Please design the front half of the forearm that joins a toy robot's left upper arm to its claw. Datum: the elbow face on the arm's axis; s toward the wrist, u outward, w forward from the seam, mm.

- **Upper arm:** a 16 mm square end enters at s 0 and ends at s 15. Its 21 mm square flange lies from s 2 to 4.6.
- **Claw:** a 16 mm square end enters at s 79.8, with a 21 mm flange from s 75.2 to 77.8.
- **Back half,** at w 0: four screw bosses, 8 across, reach w 5 at u ±16.5, s 12.3, and w 7 at u ±21, s 68. Each has a socket in its tip, 5.4 across and 1 deep, and passes a tapping screw of 2.6 x 8.
- **Lamp board:** 21 x 12, centred at u 2, s 68, front face at w 18.5, one hole at u 8.5. It lights a tinted ring outside the wrist.
- **Hose:** 4 across, entering from outside at s 45, with a clamped stop 6 x 2.5.

The claw may be pulled with 90 N. It should look like swelling armour. 100,000 a year.

The two square ends need trapping, not screwing, so the shell itself is the joint. Half of each end wall closes round its square end with 0.1 mm a side, and the flange behind overlaps the wall by 2.4 mm. That takes the pull. A rib at s 12 steadies the upper arm's end further in.

Injection-moulded ABS, 1.8 mm thick, suits a visible shell that gets knocked. It opens forward from the seam. The body swells to radius 33 at s 50, with a disc on each side, elbow lugs and a shallow groove across the front.

Four posts, 5.2 across, fit 1 mm into the back half's bosses, so the screws go in from behind and the front stays clean. One more post holds the lamp board. Half-round windows in the wrist's end wall, at u ±18, let its light reach the ring. A ribbed cradle keeps the hose's stop against the outer wall, so a tug does not reach the leads.

CAD program (FreeCAD, mm):

```python
"""Left forearm front. From the brief's datum, X is u, Y (v) is -s and Z is w."""

import math
import FreeCAD as App
import Part
from FreeCAD import Vector

WALL = 1.8
RIB = 1.1  # at its tip
DRAFT = 1.0
RIB_DRAFT = 0.6
SHUT_DRAFT = 4  # where the cavity shuts on the core, and on the edges of the windows there
CORNER_R = 0.9  # inside corners between walls
ROOT = -1.5  # skins begin this far beyond the parting
TOP = 50  # above every shell
GAP = 0.2  # between mouldings that nest or run
PILOT_D = 2.08
POST_D, SPIGOT = 5.2, 1.0
HOSE_D = 4
HOSE_STOP = (6, HOSE_D, 2.5)
STUB = 8
STUB_L = 15
ELBOW_DOME = [(0, 0), (15.5, 0.4), (22.6, 5, 7), (23.9, 10), (24.9, 10.6), (25.8, 14.5), (28.2, 16.5)]
LEFT_FOREARM = [*ELBOW_DOME, (35, 44, 120), (30, 77, 2.5), (27, 80.2), (0, 81)]
WRIST_S = 79.8
DISC_S, DISC_D, DISC_U = 45, 22, 36.8
LUG_S, LUG_WIDTH, LUG_R = (6, 16), 5, 27
PANEL_LINE, PANEL_LINE_W = [(-10, 17.5), (-10, 41), (14.5, 49), (14, 76)], 1.4
FOREARM_SCREWS = [(side * u, -s, w) for u, s, w in ((16.5, 12.3, 5), (21, 68, 7)) for side in (1, -1)]
WRIST_BOARD = (2, -68)
WRIST_BOARD_W = 18.5
WRIST_BOARD_HOLES = [(6.5, 0)]


def tan(degrees):
    return math.tan(math.radians(degrees))


def grown(points, by):
    """The outline (u, v, corner radius), anticlockwise, moved outward. Only its convex corners are round."""
    out = []
    for before, p, after in zip([points[-1], *points], points, [*points[1:], points[0]]):
        a = Vector(p[0] - before[0], p[1] - before[1], 0).normalize()
        b = Vector(after[0] - p[0], after[1] - p[1], 0).normalize()
        moved = Vector(p[0], p[1], 0) + Vector(a.y + b.y, -a.x - b.x, 0) * (by / (1 + a.dot(b)))
        radius = [max(p[2] + by, CORNER_R)] if len(p) > 2 else []
        out.append((moved.x, moved.y, *radius))
    return out


def tower(oblong, low, high, lean=DRAFT, true_at=0):
    """A drafted prism along w, true to its oblong (u0, u1, v0, v1) at one level. It narrows upward, or widens if it leans the other way."""
    u0, u1, v0, v1 = oblong
    foot, head = ((true_at - w) * tan(lean) for w in (low, high))
    # a wedge tapers along its Y, so it is drawn lying down and then stood up
    wedge = Part.makeWedge(u0 - foot, low, -v1 - foot, -v1 - head, u0 - head,
                           u1 + foot, high, -v0 + foot, -v0 + head, u1 + head)
    return wedge.rotated(Vector(0, 0, 0), Vector(1, 0, 0), 90)


def rib(oblong, low=0.0):
    """What stands inside a shell from that level up to its wall."""
    return tower(oblong, low, TOP, -RIB_DRAFT, low)


def shut_off(core, oblong):
    """A core that runs out through the skin, its end leaning in from that outline for the cavity to shut on."""
    return core.common(tower(oblong, ROOT, TOP, SHUT_DRAFT))


def cone(at, d, low, high, draft):
    """A round feature along w, d across at its low end."""
    return Part.makeCone(d / 2, d / 2 - (high - low) * tan(draft), high - low, Vector(at[0], at[1], low))


def tube(at, d, bore, low):
    """A boss that stands inside a shell, from that level up to its wall. Its bore narrows with the draft."""
    return cone(at, d, low, TOP, -RIB_DRAFT).cut(cone(at, bore, low - 0.1, TOP + 1, RIB_DRAFT))


def post(at, low):
    return tube(at, POST_D, PILOT_D, low)


def turned(profile):
    """A body of revolution about Z from its half section (radius, z, corner radius)."""
    corners = []  # each a single point, or three points along its arc
    for before, p, after in zip([profile[-1], *profile], profile, [*profile[1:], profile[0]]):
        corner = Vector(p[0], 0, p[1])
        if len(p) > 2:
            a = (Vector(before[0], 0, before[1]) - corner).normalize()
            b = (Vector(after[0], 0, after[1]) - corner).normalize()
            half = a.getAngle(b) / 2
            reach = p[2] / math.tan(half)
            middle = corner + (a + b).normalize() * (p[2] / math.sin(half) - p[2])
            corners.append([corner + a * reach, middle, corner + b * reach])
        else:
            corners.append([corner])
    edges = []
    for here, after in zip(corners, [*corners[1:], corners[0]]):
        if len(here) == 3:
            edges.append(Part.Arc(*here).toShape())
        edges.append(Part.makeLine(here[-1], after[0]))
    return Part.Face(Part.Wire(edges)).revolve(Vector(0, 0, 0), Vector(0, 0, 1), 360)


def lying(body, at=(0, 0), heading=90):
    """A body about Z laid into the parting, its axis heading that way from u."""
    turn = App.Rotation(Vector(0, 0, 1), heading) * App.Rotation(Vector(0, 1, 0), 90)
    return body.transformed(App.Placement(Vector(at[0], at[1], 0), turn).toMatrix())


def rod(d, start, end, at=(0, 0), heading=90):
    return lying(Part.makeCylinder(d / 2, end - start, Vector(0, 0, start)), at, heading)


def beyond():
    return Part.makeBox(800, 800, 80, Vector(-400, -400, -80))


def both_sides(body):
    return [body, body.mirror(Vector(0, 0, 0), Vector(1, 0, 0))]


def on_board(middle, spots):
    return [(middle[0] + u, middle[1] + v) for u, v in spots]


def hose_cradle(start, at):
    """A rib that backs a hose stop and holds its inner end, which lies that far along u."""
    half = HOSE_STOP[0] / 2 + 1.5
    wall = rib((at[0] + start - GAP - RIB, at[0] + start + 0.8, at[1] - half, at[1] + half))
    wall = wall.cut(rod(HOSE_STOP[0] + GAP, start - GAP, start + 3, at, 0))
    return wall.cut(rod(HOSE_D + GAP, start - 4, start, at, 0))


def stub_opening(face, way):
    v0, v1 = sorted((face - way, face + way * (STUB_L + 1)))
    return tower((-STUB - GAP / 2, STUB + GAP / 2, v0, v1), ROOT, STUB + GAP / 2, SHUT_DRAFT)


def stub_rib(face, way, half):
    v0, v1 = sorted((face + way * (STUB_L - 3), face + way * (STUB_L - 3 + RIB)))
    return rib((-half, half, v0, v1)).cut(stub_opening(face, way))


def barrel(profile, inset, end):
    """A forearm's body of revolution, moved in by inset, with flat drafted ends."""
    section = grown([(0, -3), (12, -3), *profile[1:-1], (profile[-2][0] - 0.2, end + 4), (0, end + 4)], -inset)
    body = lying(turned([(0 if p[0] < inset + 0.1 else p[0], *p[1:]) for p in section]), heading=-90)
    return body.common(tower((-45, 45, inset - end, -inset), ROOT, TOP, RIB_DRAFT))


def side_disc(inset):
    radius, face = DISC_D / 2 - inset, DISC_U - inset
    boss = [(0.66 * radius, face - 0.9), (0.6 * radius, face + 0.3)] if not inset else [(0.6 * radius, face + 0.3)]
    disc = lying(turned([(0, 26), (radius + 1, 26), (radius, face - 1.6, 1), *boss, (0, face + 0.3)]), (0, -DISC_S), 0)
    return both_sides(disc.common(tower((0, face, -DISC_S - 20, 20 - DISC_S), ROOT, TOP)))


def elbow_lugs():
    s0, s1 = LUG_S
    ring = lying(turned([(0, s0), (LUG_R - 3.8, s0), (LUG_R - 1.3, s0 + 3), (LUG_R, s1 + 1), (0, s1 + 1)]), heading=-90)
    return [ring.common(tower((-LUG_WIDTH / 2, LUG_WIDTH / 2, -s1 - 2, 0), 0, TOP, true_at=LUG_R)),
            ring.common(tower((-40, 40, -s1 - 2, 0), -LUG_WIDTH / 2, LUG_WIDTH / 2))]


def panel_line():
    """The groove across the left forearm."""
    left, right = ([Vector(u + side * PANEL_LINE_W / 2, -(s - side * PANEL_LINE_W / 3), 0) for u, s in PANEL_LINE] for side in (-1, 1))
    groove = Part.Face(Part.makePolygon([*left, *right[::-1], left[0]])).extrude(Vector(0, 0, TOP))
    return groove.cut(barrel(LEFT_FOREARM, 0.5, WRIST_S))


def forearm_skin():
    skin = barrel(LEFT_FOREARM, 0, WRIST_S).multiFuse(side_disc(0) + elbow_lugs()).removeSplitter()
    return skin.cut(panel_line())


def forearm_room():
    at = (0, -DISC_S)
    room = barrel(LEFT_FOREARM, WALL, WRIST_S).multiFuse([
        *side_disc(WALL),
        stub_opening(0, -1),
        rod(HOSE_D, 20, DISC_U + 1, at, 0),
        stub_opening(-WRIST_S, 1),
        *(shut_off(rod(8, WRIST_S - 3, WRIST_S + 1, (u, 0), -90), (-30, 30, -WRIST_S - 0.6, 0)) for u in (-18, 18)),  # let the lamp light the ring
        beyond(),
    ]).removeSplitter()
    inside = [stub_rib(0, -1, STUB + 4), *(post((u, v), w - SPIGOT) for u, v, w in FOREARM_SCREWS)]
    inside.append(hose_cradle(DISC_U - WALL - GAP / 2 - HOSE_STOP[2], at))
    inside += [post(spot, WRIST_BOARD_W) for spot in on_board(WRIST_BOARD, WRIST_BOARD_HOLES)]
    for body in inside:
        room = room.cut(body)
    return room


skin = forearm_skin()
room = forearm_room()

result = skin.cut(room).removeSplitter()
Part.show(result)
```
